On a slant-bed lathe this piece carries a turret's cross slide along the bed at 30 m/min. Datum: X along the bed from the cross slide's centre line, U up the slope from midway between the rails, W off the guide blocks' tops.
- Guide blocks: X −235 and 230, U ±240; four M12 threads each, on 80 × 100.
- Ball nut housing, top at W 0: centre X 275, U 0; four M10 on 28 × 78.
- Cross slide: runs on two faces at W 115, X ±95 to ±175, between U −320 and 340. Its keepers hook in 35 below them.
- Cross screw: axis at W 68. Its supports, 150 wide, stand at W 18; M12 at X ±58, U −205, 250 and 327.
- Way covers lie at W 38, outside X −223 and 195; M6 at X −355 and −300, U −265, 0 and 265, and at X 215, U −240, 0 and 240.
- Sheet skirt: against the face at X −223; M5 at W 65, U −250, 20 and 320.
- Tow arm of the cable chain: on the uphill end, U 355; M10 at X 105 and 165, W 11.
- Way oil distributor: on the underside at X −2.5, U 20; one M10 × 1.
- Cutting force: 4 kN toward the bed at X −545, U −550.
- Coolant and chips; 40 a year.

The cut lies outside all four blocks. Across the rails, the lower one takes 4 × 790/480 = 6.6 kN; along them, its nearer block takes 775/465 of that, about 11 kN. The piece must be stiff and carry sliding ways, so it is a GJL-300 sand casting, stress-relieved and milled.

A 28 mm plate lies over the blocks, with a thicker body between plate and ways. Under the plate a strip 15 mm wide is left standing and bears on the sides of the lower rail's blocks, so the saddle lines itself up.

The ways are 667 mm long, induction-hardened and ground. Each is 35 mm thick at its edge and overhangs its stem by 22 mm, which gives the keepers their hold. Between them is a channel for the screw; the sides of its milled seat align both supports. A lug in the channel stops the nut housing at the uphill end. Two M16 threads take eye bolts.

The skirt is held by a steel bar, not by a rib of the casting. A cast rib would stand 55 mm from the stem of the way at X −175, so a cutter that reaches 22 mm under the way could be 55 mm across at most, on a neck of only 11 mm. So the body is milled flat at W 55 out to X −223, which lets in an 80 mm cutter on a 32 mm neck. The bar is a piece of its own, 15 mm wide, 23 mm high and 667 mm long, and is screwed on there once the ways are ground, flush with the face at X −223. Four M6 × 35 at U −290, −100, 90 and 280 hold it, 12 mm deep in the iron; the skirt's three M5 are tapped through its side at W 65. The program builds the saddle with the threads for the bar, but without the bar.

CAD program (build123d, mm):

```python
"""Upper saddle. x, y and z run along the brief's X, U and W; its datum lies at x 435, y 540, z -400."""

from build123d import *

UPPER_DISC_X = -40
SHEET = 2
PLATE = 3
PLAY = 0.04
STOCK = 4
LEAD_IN = 1
CHANNEL_DEPTH = 55
BLOCK_TOP = 60
SADDLE_PLATE = 28


class Track:
    def __init__(self, rails_u, foot_w, blocks_x, nut_x, thread):
        self.rails_u, self.foot_w, self.blocks_x, self.nut_x, self.thread = rails_u, foot_w, blocks_x, nut_x, thread

    @property
    def middle_u(self):
        return sum(self.rails_u) / 2

    @property
    def top_w(self):
        return self.foot_w + BLOCK_TOP


Z_THREAD = 1006
Z1_TRACK = Track((300, 780), -460, (200, 665), 752, Z_THREAD)


class Servo:
    def __init__(self, square, length, circle, spigot, spigot_height, shaft, shaft_length, screw):
        self.square, self.length, self.circle, self.screw = square, length, circle, screw
        self.spigot, self.spigot_height, self.shaft, self.shaft_length = spigot, spigot_height, shaft, shaft_length


Z_SERVO = Servo(180, 260, 200, 114.3, 3.2, 35, 79, 12)  # servo 180
X1_SERVO = Servo(130, 260, 145, 110, 6, 24, 55, 8)  # servo 130


class Feed:
    def __init__(self, screw, lead, journal, nut, nut_length, flange, flange_thick, flats, circle, angles, housing_top, motor_z, coupling, servo):
        self.screw, self.lead, self.journal, self.nut, self.nut_length = screw, lead, journal, nut, nut_length
        self.flange, self.flange_thick, self.flats, self.circle, self.angles = flange, flange_thick, flats, circle, angles
        self.housing_top, self.motor_z, self.coupling, self.servo = housing_top, motor_z, coupling, servo


LONG_FEED = Feed(40, 16, 25, 63, 110, 93, 14, 70, 78, (-45, -15, 15, 45), 65, 170, (68, 65), Z_SERVO)  # ball nut 40
CROSS_FEED = Feed(32, 10, 25, 50, 70, 80, 12, 62, 65, (-45, 0, 45), 47, 145, (56, 58), X1_SERVO)  # ball nut 32
FEED_HEIGHT = 50
NUT_HOUSING = 56
FEED_FOOT = 75
FOOT_THICK = 22
Z_BRACKET_X = 1140
X1_BRACKET_U = 770
X1_THREAD = 426
X1_NUT_Z = -120
OVERTRAVEL = 2
STACK_OFFSET = 475
UPPER_X = UPPER_DISC_X + STACK_OFFSET
WAY_SPAN, WAY_THICK, WAY_STEM, WAY_HEIGHT = (95, 175), 35, 153, 60
SLIDE_HALF = 205
SCREW_CHANNEL = 80
X1_WAY_W, X1_SLIDE_U, X1_WAY_U = -285, 655, (228, 895)
UPPER_COVER = [(200, -360), (890, -360), (1003, 320)]
UPPER_HOOD_X = (208, 852)
SLATS_X = (210, 234)
ORIGIN = Location()
PX, NX, PY, NY, PZ, NZ = (1, 0, 0), (-1, 0, 0), (0, 1, 0), (0, -1, 0), (0, 0, 1), (0, 0, -1)
CUT = Mode.SUBTRACT


def frame(origin, z, x=None):
    return Plane(origin, x_dir=x or (PY if abs(z[0]) > 0.99 else Vector(PX) - Vector(z) * z[0]), z_dir=z).location


def about(middle, half):
    return middle - half, middle + half


def grown(span, by):
    return span[0] - by, span[1] + by


def long_feed_frame(track):
    return frame((Z_BRACKET_X, track.middle_u, track.foot_w - CHANNEL_DEPTH + FEED_HEIGHT), PX, PY)


X1_FEED = frame((UPPER_X, X1_BRACKET_U, X1_WAY_W - CROSS_FEED.housing_top), PY, NX)
X1_WAY = frame((UPPER_X, X1_SLIDE_U, X1_WAY_W), PY, NX)
PITCH = {4: 0.7, 5: 0.8, 6: 1, 8: 1.25, 10: 1.5, 12: 1.75, 16: 2}
CLEARANCE = {4: 4.5, 5: 5.5, 6: 6.6, 8: 9, 10: 11, 12: 13.5, 16: 17.5}
LONG_PATTERN, WIDE_CLEARANCE = 800, {5: 6.8, 6: 7.8, 10: 12.5, 12: 14.5}  # holes far apart in a panel take up the scatter of the frame behind it
COUNTERBORE = {4: 8, 5: 10, 6: 11, 8: 15, 10: 18, 12: 20, 16: 26}


class Screws:
    """A pattern of screws: each place is under a head, with z out of the work; grip is what they pass before their thread."""

    def __init__(self, d, length, grip, places, sunk=0, head="Cap"):
        self.d, self.length, self.grip, self.places, self.sunk, self.head = d, length, grip, places, sunk, head

    def at(self, *frames):
        return Screws(self.d, self.length, self.grip, [f * p for f in frames for p in self.places], self.sunk, self.head)

    @property
    def clearance(self):
        long = self.grip <= 2 * PLATE and max((place.position - self.places[0].position).length for place in self.places) > LONG_PATTERN
        return (WIDE_CLEARANCE if long else CLEARANCE)[self.d]

    @property
    def name(self):
        return f"{self.head} screw M{self.d}x{self.length}"


def grid(xs, ys, zs, way=PZ):
    return [frame((x, y, z), way) for x in xs for y in ys for z in zs]


def panel_screws(places, d=5, length=10, grip=SHEET):
    return Screws(d, length, grip, places, head="Button")


def housing_screws(feed):
    grip = 14 if feed is LONG_FEED else 26
    return Screws(10, 40, grip, grid((-39, 39), [feed.housing_top + grip], about(-feed.flange_thick - NUT_HOUSING / 2, 14), PY), 220)


def bracket_screws(feed):
    return Screws(12, 40, FOOT_THICK, grid((-58, 58), [FOOT_THICK - FEED_HEIGHT], (20, feed.motor_z - 48), PY), 10)


def block_places(track):
    return [Pos(x, u, track.foot_w) for u in track.rails_u for x in track.blocks_x]


def long_nut_screws(track):
    return housing_screws(LONG_FEED).at(long_feed_frame(track) * Pos(0, 0, track.nut_x - Z_BRACKET_X))


BLOCK_SCREWS = Screws(12, 40, 15, grid((-40, 40), (-50, 50), [BLOCK_TOP + 15]), 220)
TAIL_SCREWS = Screws(12, 40, FOOT_THICK, grid((-58, 58), [FOOT_THICK - FEED_HEIGHT], [9], PY), 10)
UPPER_LEFT_SCREWS = panel_screws(grid((80, 135), (275, 540, 805), [UPPER_COVER[0][1]]), 6, 12)
UPPER_RIGHT_SCREWS = panel_screws(grid([650], (300, 540, 780), [UPPER_COVER[0][1]]), 6, 12)
SKIRT_BAR = (15, 23)  # width and height of the separate steel bar that takes the skirt's screws
SKIRT_BAR_SCREWS = Screws(6, 35, SKIRT_BAR[1], grid([UPPER_HOOD_X[0] + 2 * SHEET + SKIRT_BAR[0] / 2], (250, 440, 630, 820), [X1_WAY_W - WAY_HEIGHT + SKIRT_BAR[1]]))
TOW_ARM_SCREWS = Screws(10, 40, 8, grid((540, 600), [X1_WAY_U[1] + 8], [-389], PY))


def block(x, y, z, mode=Mode.ADD, at=ORIGIN):
    """A box between the two values of each span."""
    with Locations(*[place * Pos(sum(x) / 2, sum(y) / 2, sum(z) / 2) for place in (at if isinstance(at, (list, tuple)) else [at])]):
        Box(abs(x[1] - x[0]), abs(y[1] - y[0]), abs(z[1] - z[0]), mode=mode)


def section_plane(axis, span):
    """The plane at the start of a span. Its coordinates are (y, z) across X, (x, z) across Y and (x, y) across Z."""
    return {"X": Plane.YZ.offset(min(span)), "Y": Plane.XZ.offset(-max(span)), "Z": Plane.XY.offset(min(span))}[axis]


def pull(sketch, axis, span, mode=Mode.ADD, at=ORIGIN):
    """Extrudes a sketch over a span of an axis."""
    plane = Plane(at * section_plane(axis, span).location)
    extrude(plane * sketch, abs(span[1] - span[0]), dir=plane.z_dir, mode=mode)


def rod(d, axis, span, centres=((0, 0),), mode=Mode.ADD, at=ORIGIN):
    with BuildSketch() as section:
        with Locations(*centres):
            Circle(d / 2)
    pull(section.sketch, axis, span, mode, at)


def outline(corners, radius=0):
    """A polygon with rounded corners; a corner's third value is its own radius."""
    with BuildSketch() as section:
        Polygon(*[c[:2] for c in corners], align=None)
        radii = [c[2] if len(c) > 2 else radius for c in corners]
        for r in sorted(set(radii) - {0}):
            fillet([section.vertices().sort_by_distance((*c[:2], 0))[0] for c, own in zip(corners, radii) if own == r], r)
    return section.sketch


def prism(corners, axis, span, mode=Mode.ADD, radius=0, at=ORIGIN):
    pull(outline(corners, radius), axis, span, mode, at)


def oblong(a, b):
    return [(a[0], b[0]), (a[1], b[0]), (a[1], b[1]), (a[0], b[1])]


def mirrored(half):
    return [*half, *[(-x, *rest) for x, *rest in reversed(half)]]


def turned(profile, mode=Mode.ADD, at=ORIGIN):
    """Revolves (diameter, z) corners about z."""
    with BuildPart(mode=Mode.PRIVATE) as body:
        revolve(Plane.XZ * outline([(d / 2, *rest) for d, *rest in profile]), Axis.Z)
    add([place * body.part for place in (at if isinstance(at, (list, tuple)) else [at])], mode=mode)


def stepped(start, *steps, mode=Mode.ADD, at=ORIGIN):
    """A shaft or bore from z = start, in steps of (diameter, z at its end)."""
    profile = [(0, start)]
    for d, z in steps:
        profile += [(d, profile[-1][1]), (d, z)]
    turned([*profile, (0, profile[-1][1])], mode, at)


def drill(*patterns, mode=CUT):
    """Clearance holes, counterbored where the heads are sunk."""
    for s in patterns:
        stepped(-s.grip, (s.clearance, 0), *([(COUNTERBORE[s.d], s.sunk)] if s.sunk else []), mode=mode, at=s.places)


def tap(*patterns, mode=CUT):
    """Tapped holes: the thread runs two pitches past the screw, and the drill two more."""
    for s in patterns:
        core, end = s.d - PITCH[s.d], -s.length - 2 * PITCH[s.d]
        floor = end - 2 * PITCH[s.d]
        turned([(0, 1 - s.grip), (s.d, 1 - s.grip), (s.d, end), (core, end), (core, floor), (0, floor - 0.3 * core)], mode, s.places)


class Flat:
    """A milled face: the box goes, and the face that it leaves looks along way."""

    def __init__(self, x, y, z, way, at=ORIGIN):
        self.x, self.y, self.z, self.way, self.at = x, y, z, way, at

    def room(self):
        block(self.x, self.y, self.z, at=self.at)


class Pocket:
    """An outline milled along an axis, from span[0] down to its floor at span[1]."""

    def __init__(self, corners, axis, span, radius=0, at=ORIGIN, islands=()):
        self.corners, self.axis, self.span, self.radius, self.at, self.islands = corners, axis, span, radius, at, islands

    def room(self):
        with BuildSketch() as section:
            add(outline(self.corners, self.radius))
            for island in self.islands:
                add(outline(island), mode=CUT)
        pull(section.sketch, self.axis, self.span, at=self.at)


class Run:
    """One section milled from end to end."""

    def __init__(self, corners, axis, span, at=ORIGIN):
        self.corners, self.axis, self.span, self.at = corners, axis, span, at

    def room(self):
        prism(self.corners, self.axis, self.span, at=self.at)


class Port:
    def __init__(self, d, pitch, depth):
        self.d, self.pitch, self.depth = d, pitch, depth

    @property
    def core(self):
        return round(self.d - self.pitch, 1)


STEM_PORT = Port(10, 1, 9)
EYE_BOLT = Port(16, 2, 27)


class Drilling:
    """A drilled passage, with a tapped port at its mouth if it has one; z of at points out of the work."""

    def __init__(self, at, d, depth, port=None):
        self.at, self.d, self.depth, self.port = at, d, depth, port

    @property
    def drills(self):
        return [*([(self.port.core, self.port.depth + 2 * self.port.pitch)] if self.port and self.port.core > self.d else []), (self.d, self.depth)]

    def room(self):
        for d, depth in self.drills:
            turned([(0, 0), (d, 0), (d, -depth), (0, -depth - 0.3 * d)], at=self.at)
        if self.port:
            rod(self.port.d, "Z", (-self.port.depth, 0), at=self.at)


class Drilled:
    def __init__(self, screws):
        self.screws = screws

    def room(self):
        drill(self.screws, mode=Mode.ADD)


class Tapped:
    """The threads of a pattern of screws: blind, or through a wall of that thickness."""

    def __init__(self, screws, through=0):
        self.screws, self.through = screws, through

    def room(self):
        if self.through:
            stepped(-self.screws.grip - self.through, (self.screws.d, -self.screws.grip), at=self.screws.places)
        else:
            tap(self.screws, mode=Mode.ADD)


def cut_away(*features):
    rooms = []
    for feature in features:
        with BuildPart(mode=Mode.PRIVATE) as room:
            feature.room()
        rooms += room.solids()
    add(rooms, mode=CUT)


def tapped_hole(at, port):
    return Drilling(at, port.core, port.depth + 2 * port.pitch, port)


def saddle_distributor(track):
    return frame((sum(track.blocks_x) / 2, track.middle_u + 20, track.top_w), NZ)


def saddle_underside(track):
    """The face for the blocks and the nut housing; a strip is left on it that bears on the blocks of the reference rail."""
    x, w, edge = grown(track.blocks_x, 175), (track.top_w - 3 * STOCK, track.top_w), track.rails_u[0] + 60
    return [Flat(x, (edge - 160, edge), w, NZ), Flat(x, (edge + 15, track.rails_u[1] + 150), w, NZ), tapped_hole(saddle_distributor(track), STEM_PORT)]


def saddle_screws(track):
    return [Drilled(BLOCK_SCREWS.at(*block_places(track))), Drilled(long_nut_screws(track))]


X1_LUG_Z = X1_NUT_Z - CROSS_FEED.flange_thick + OVERTRAVEL
X1_LUG = ((-50, 50), (X1_LUG_Z, X1_LUG_Z + 40))  # as (x, z) of the feed drive: the nut housing's stop at the uphill end; all other ends have buffers


class Ways:
    """Two hardened box ways with their tops on y = 0, and the channel for the ball screw between them."""

    def __init__(self, at, span, feed, lugs, run_out=(15, 15)):
        self.at, self.span, self.feed, self.lugs, self.run_out = at, span, feed, lugs, run_out

    @property
    def milled(self):
        return self.span[0] - self.run_out[0], self.span[1] + self.run_out[1]

    @property
    def floor(self):
        return (self.at.inverse() * self.feed).position.Y - FEED_HEIGHT

    def cast(self):
        for side in (-1, 1):
            block((side * WAY_SPAN[0], side * (WAY_SPAN[1] + STOCK)), (-WAY_HEIGHT - STOCK, STOCK), self.span, at=self.at)
        prism(mirrored([(SCREW_CHANNEL, self.floor + STOCK, 4), (SCREW_CHANNEL, STOCK)]), "Z", self.span, CUT, at=self.at)
        for x, z in self.lugs:
            block(grown(x, STOCK), (-FEED_HEIGHT, -34), grown(z, STOCK), at=self.feed)

    def cuts(self, stock):
        """stock: what is left on the tops for grinding."""
        span, shift = self.milled, (self.feed.inverse() * self.at).position.Z
        section = [(WAY_SPAN[0] - 5, stock - PLAY), (WAY_SPAN[1] - LEAD_IN - stock, stock - PLAY), (WAY_SPAN[1], -LEAD_IN), (WAY_SPAN[1], -WAY_THICK), (WAY_STEM, -WAY_THICK), (WAY_STEM, -WAY_HEIGHT),
                   (SLIDE_HALF + 25, -WAY_HEIGHT), (SLIDE_HALF + 25, 2 * STOCK), (WAY_SPAN[0] - 5, 2 * STOCK)]  # open at the side, for a cutter that reaches under the way
        seat = oblong(about(0, FEED_FOOT + PLAY), [z + shift for z in span])  # its sides align the screw's supports
        return [*[Run([(side * x, y) for x, y in section], "Z", span, self.at) for side in (-1, 1)],
                Pocket(seat, "Y", (-30, -FEED_HEIGHT), 10, self.feed, [oblong(*lug) for lug in self.lugs])]


X1_WAYS = Ways(X1_WAY, [u - X1_SLIDE_U for u in X1_WAY_U], X1_FEED, [X1_LUG])


def eye_bolts(places):
    return [tapped_hole(place, EYE_BOLT) for place in places]


def upper_saddle_casting():
    base, left = Z1_TRACK.top_w - STOCK, SLATS_X[0] + SHEET - STOCK
    across = (X1_WAY_U[0], Z1_TRACK.rails_u[1] + 70)
    with BuildPart() as saddle:
        prism(oblong(grown(Z1_TRACK.blocks_x, 75), across), "Z", (base, Z1_TRACK.top_w + SADDLE_PLATE), radius=12)
        prism(oblong((60, 664), across), "Z", (base, UPPER_COVER[0][1] - SHEET + STOCK), radius=12)
        block((left, 630), X1_WAY_U, (base, X1_WAY_W - WAY_HEIGHT + STOCK))
        X1_WAYS.cast()
    return saddle.part


def upper_saddle_cuts(stock=0):
    across, ledge = grown(X1_WAY_U, 30), (UPPER_COVER[0][1] - SHEET, -315)
    return [*saddle_underside(Z1_TRACK), *X1_WAYS.cuts(stock), Flat((30, SLATS_X[0] + SHEET), across, ledge, PZ), Flat((630, 700), across, ledge, PZ), *saddle_screws(Z1_TRACK),
            Tapped(bracket_screws(CROSS_FEED).at(X1_FEED), 24), Tapped(TAIL_SCREWS.at(X1_FEED * tail_frame(X1_THREAD)), 24),
            Tapped(UPPER_LEFT_SCREWS), Tapped(UPPER_RIGHT_SCREWS), Tapped(SKIRT_BAR_SCREWS), Tapped(TOW_ARM_SCREWS),
            *eye_bolts(frame((UPPER_X + x, u, X1_WAY_W - 75), way) for x, u, way in zip((120, -120), X1_WAY_U, (NY, PY)))]


def tail_frame(thread):
    return Pos(0, 0, -thread) * Rot(0, 180, 0)


with BuildPart() as saddle:
    add(upper_saddle_casting())
    cut_away(*upper_saddle_cuts())

result = saddle.part
```
